Where a robot's cable bundle arches over the elbow, it needs a firm hold on the forearm. Datum: the elbow axis at the forearm's flat hub face; measure forward, up, and out from the face.

The face has two M8 threads, at 214 forward, 152 up, and at 186 forward, 178 up. The bundle goes through a bought hinged clamp with a flat foot, 96 × 40 mm, held by two M6 screws 82 apart. The foot's centre belongs at 201 forward, 286 up, 112 out, and it faces back toward the elbow. The line through its screws leans outward, 24° from upright. The bundle's centre is 31 mm off the foot.

With the arm swinging, the bundle pulls up to 100 N in any direction. Coolant and chips are about. We need 300 a year, and the clamp must come off with one tool from one side.

The clamp's foot stands square to the hub face, so one piece of plate with a single bend reaches both. S235, 6 mm thick, is laser-cut, bent and powder-coated, with no tooling to pay for.

The foot plate lies on the hub face under the two M8 screws and runs up to the bend. From there a leg 106 mm wide stands 156 mm out and takes the clamp. Its M6 threads are tapped straight into the 6 mm plate, one diameter of thread, so there are no nuts to hold behind it.

At 6 mm thick, the plate needs about 30 mm of flange, measured outside, to span the die. The foot plate gives it 45 mm up to 270 up; narrowed to 21 mm above that, it would be 9 mm short and wouldn't bend cleanly. So the foot plate and the bend end at 270 up, and above that the leg begins 15 mm out. The bend is 38 mm wide; the worst pull has a lever of 112 mm on it: 11,200 / (38 × 6² / 6) = 49 MPa.

The weakest place is the neck between the M8 screws and the bend, 30 × 6 mm. The bundle's centre lies 109 mm out from its middle and 58 up, so the worst 100 N pull has a lever of 123 mm: 12,300 / (30 × 6² / 6) = 68 MPa, under a third of yield.

The leg also has two rows of five 6 mm holes.

CAD program (OpenSCAD, mm):

```openscad
/*
Harness bracket. Origin on the elbow axis at the hub face: x forward, y down, z out from the face.

HARNESS_BRACKET_AT and FORE_CLAMP are given in the forearm's coordinates instead: x back, z up, and out is -y, with the hub face at y = -180.
*/

$fn = 96;
eps = 1;

CLEAR_M8 = 9;

CLAMP_PITCH = 82;
CLAMP_PLATE_T = 6;
CLAMP_SCREWS = [-CLAMP_PITCH / 2, CLAMP_PITCH / 2];
CLAMP_THREAD = 6;
CLAMP_ANGLE = 114;
ELBOW_FACE = -182;
HARNESS_BRACKET_AT = [0, ELBOW_FACE + 2, 0];
HARNESS_BRACKET_SCREWS = [[214, -152], [186, -178]];
FORE_CLAMP = [CLAMP_PLATE_T - 207, -292, 286];

// The clamp's centre in the bracket's coordinates
BRACKET_CLAMP = [
    HARNESS_BRACKET_AT[0] - FORE_CLAMP[0],
    HARNESS_BRACKET_AT[2] - FORE_CLAMP[2],
    HARNESS_BRACKET_AT[1] - FORE_CLAMP[1]
];

// Folded sheet: corners of the underside in x and z
START_X = 162;
LEG_X = 207;
LEG_TOP = 156;
BEND_Y = [-270, -232];
bend_radius = 1.2 * CLAMP_PLATE_T;  // inside
back = bend_radius + CLAMP_PLATE_T;  // from the corner to either end of the bend
flat_end = LEG_X - back - START_X;

// x from START_X, y
FOOT = [
    [0, -270], [flat_end, -270], [flat_end, -232], [30, -232], [30, -224],
    [44, -218], [84, -140], [56, -124], [0, -170]
];
// z, y
// The bend ends at 270 up, where its flange still spans the die; above that the leg begins 1.8 beyond the bend
LEG = [
    [back, -270], [back + 1.8, -270], [back + 1.8, -338],
    [LEG_TOP, -338], [LEG_TOP, -232], [back, -232]
];
TIE_HOLE = 6;

function arc(centre, r, from, to, steps = 24) =
    [for (k = [0:steps]) let (a = from + (to - from) * k / steps)
        centre + r * [cos(a), sin(a)]];

// The strip that runs through the bend, from the foot's edge to the top of the leg
module bent_strip() {
    centre = [LEG_X - back, back];
    translate([0, BEND_Y[1], 0])
        rotate([90, 0, 0])
            linear_extrude(BEND_Y[1] - BEND_Y[0])
                polygon(concat(
                    [[START_X, 0]],
                    arc(centre, back, -90, 0),
                    [[LEG_X, LEG_TOP], [LEG_X - CLAMP_PLATE_T, LEG_TOP]],
                    arc(centre, bend_radius, 0, -90),
                    [[START_X, CLAMP_PLATE_T]]
                ));
}

module folded() {
    bent_strip();
    translate([START_X, 0, 0])
        linear_extrude(CLAMP_PLATE_T)
            polygon(FOOT);
    translate([LEG_X, 0, 0])
        rotate([0, -90, 0])
            linear_extrude(CLAMP_PLATE_T)
                polygon(LEG);
}

module leg_hole(y, z, d) {
    translate([LEG_X - CLAMP_PLATE_T - eps, y, z])
        rotate([0, 90, 0])
            cylinder(d = d, h = CLAMP_PLATE_T + 2 * eps);
}

module clamp_threads() {
    for (s = CLAMP_SCREWS)
        leg_hole(BRACKET_CLAMP[1] - s * sin(CLAMP_ANGLE),
                 BRACKET_CLAMP[2] - s * cos(CLAMP_ANGLE),
                 CLAMP_THREAD);
}

difference() {
    folded();

    for (p = HARNESS_BRACKET_SCREWS)
        translate([p[0], p[1], -eps])
            cylinder(d = CLEAR_M8, h = CLAMP_PLATE_T + 2 * eps);

    for (y = [-310:13:-256], z = [52, 70])
        leg_hole(y, z, TIE_HOLE);

    clamp_threads();
}
```
